A rover's camera mast folds down on a hinge above the deck, and this pedestal carries the hinge. Only one is needed a year. From the deck's upper face, the hinge's aluminium barrel lies level with its axis at 110 mm and is 79 mm in diameter. Near one end it has a 94 mm flange, which begins 47 mm from the pedestal's middle. The deck offers four M6 threads at the corners of a 66 × 114 mm rectangle, its short side along the barrel. The hinge's two cheeks turn with the mast, 148 mm apart inside, and sweep down to 64 mm above the deck. A plate joins them 50 mm above the barrel's axis; with the mast folded it stands 50 mm to one side of the axis and reaches as low as the cheeks. The fold drive can put 120 N m into the joint, and the cameras above need a steady base.

The pedestal has to be wide at the deck and narrow under the barrel, where the barrel's flange hangs down and the cheeks' plate swings past. A turned 6061-T6 piece does this with a 150 mm flange, 8 mm thick, under a body that tapers from 116 to 72 mm. It is bored out to leave a wall of about 6 mm, since a solid one would only add mass.

The top is cut to a 79 mm saddle, so the barrel lies in it and can be welded along the curve. The cut starts 70.5 mm above the deck and the walls rise to 92 mm at the flanks.

Just below the saddle, where the ring is still whole, it is 76 mm across with a section modulus of about 25,400 mm³, so the drive's full 120 N m gives 5 MPa. The section is there for stiffness. The screw heads sit outside the body, where a key reaches them.

CAD program (OpenSCAD, mm):

```openscad
// Mast foot.

$fn = 192;

eps = 0.01;
clearance = 6.6;  // M6
plate = 8;  // thickness of the flange
sleeve_d = 79;
deck = 930;
mast_foot_h = 92;
fold_z = 1040;
fold_half = 74;
screw_circle = [66, 114];  // length and width between the screws
coped = true;

function toward(p, q, c) = p + c * (q - p) / norm(q - p);

// Half the section of a round piece about Z; each corner is [diameter, z] or [diameter, z, chamfer].
module half_section(rows) {
    n = len(rows);
    spots = [for (r = rows) [r[0] / 2, r[1]]];
    polygon([
        for (k = [0 : n - 1])
            each len(rows[k]) == 3
                ? [for (q = [spots[(k + n - 1) % n], spots[(k + 1) % n]]) toward(spots[k], q, rows[k][2])]
                : [spots[k]]
    ]);
}

module screw_holes() {
    for (i = [-1, 1], j = [-1, 1])
        translate([i * screw_circle[0] / 2, j * screw_circle[1] / 2, -eps])
            cylinder(d = clearance, h = plate + 2 * eps);
}

difference() {
    rotate_extrude()
        half_section([
            [104, 0, 0.5], [150, 0, 0.5], [150, plate, 1], [116, plate],
            [116, 30], [72, 75], [72, mast_foot_h],
            [60, mast_foot_h], [60, 72], [104, 27]
        ]);
    if (coped)
        translate([-fold_half, 0, fold_z - deck])
            rotate([0, 90, 0])
                cylinder(d = sleeve_d, h = 2 * fold_half);
    screw_holes();
}
```
